- Passes a lift motor's torque to a pinion that raises two columns.
- Mates with an acetal pinion of 16 teeth, module 1.5, 20 degrees, with its axis 21.0 mm away.
- Sits on a 6 mm motor shaft with a flat 2.5 mm from the axis. Datum: the motor's face. The shaft stands out 12 mm, with the flat on its last 10 mm.
- The pinion's teeth lie from 2 to 10 mm off that face. A boss on the motor takes the first 0.8 mm, and a housing wall stands at 12.4 mm.
- Ratio wanted: 4 to 3, slower at the pinion.
- Torque 0.5 N m, either way, for a few seconds several times a day.
- Must run quietly, with no oil.
- 30,000 a year.

The ratio and the 21 mm centre distance settle the teeth: 12 of module 1.5. At a pitch radius of 9 mm, 0.5 N m makes 56 N. With one tooth loaded at its tip, over the full 8 mm face, that is about 35 MPa at the root, which PA6 bears for such short runs. PA6 also runs quietly on acetal, and two unlike plastics wear less than a matched pair.

I thin each tooth by 0.3 mm, so that swelling in damp air doesn't bind the mesh.

The D bore is 5.92 mm, 0.08 mm tight on the shaft, with its flat drawn in to match. The gear is pressed on and has no slack when the motor reverses. A small cone at one end leads the shaft in. Between bore and tooth roots only about 4 mm is left, so the body stays solid. All teeth lie in one half of the mould, which keeps them true to each other.

The part in CadQuery (millimetres):

```python
"""Motor gear. z = 0 is its end toward the motor, 2 mm off the motor's face; z points away from the motor."""

import math
import cadquery as cq

PRESS = 0.08
MODULE = 1.5
MOTOR_TEETH = 12
FACE = 8
BACKLASH = 0.2
SHAFT_D = 6
SHAFT_FLAT = 2.5


def polar(r, degrees):
    return (r * math.cos(math.radians(degrees)), r * math.sin(math.radians(degrees)))


def gear_outline(teeth, module, backlash):
    """Involute teeth of 20 degrees, one of them on +x."""
    r = teeth * module / 2
    base, root, tip = r * math.cos(math.radians(20)), r - 1.25 * module, r + module
    foot = max(base, root + 0.3)
    waist = (foot + 2 * r + tip) / 4

    def involute(at):
        a = math.acos(min(base / at, 1))
        return math.degrees(math.tan(a) - a)

    def half(at):
        return 90 / teeth - math.degrees(backlash / 2 / r) + involute(r) - involute(at)

    sketch = cq.Workplane("XY").moveTo(*polar(root, -half(foot)))
    for k in range(teeth):
        def on(at, side):
            return polar(at, 360 * k / teeth + side * half(max(at, foot)))

        after = polar(root, 360 * (k + 1) / teeth - half(foot))
        sketch = (
            sketch.lineTo(*on(foot, -1))
            .threePointArc(on(waist, -1), on(tip, -1))
            .threePointArc(on(tip, 0), on(tip, 1))
            .threePointArc(on(waist, 1), on(foot, 1))
            .lineTo(*on(root, 1))
            .threePointArc(polar(root, 360 * (k + 0.5) / teeth), after)
        )
    return sketch.close()


def spur(teeth, module, bore, flat):
    """A moulded gear with a D bore, its flat toward +x; the shaft enters at z = 0."""
    r = bore / 2
    y = math.sqrt(r**2 - flat**2)
    d_bore = (
        cq.Workplane("XY")
        .moveTo(flat, -y)
        .lineTo(flat, y)
        .threePointArc((-r, 0), (flat, -y))
        .close()
        .extrude(FACE)
    )
    lead_in = cq.Workplane(obj=cq.Solid.makeCone(r + 0.4, r - 0.1, 0.5))
    return gear_outline(teeth, module, BACKLASH * module).extrude(FACE).cut(d_bore).cut(lead_in)


MOTOR_BORE = (SHAFT_D - PRESS, SHAFT_FLAT - PRESS / 2)

result = spur(MOTOR_TEETH, MODULE, *MOTOR_BORE)
```
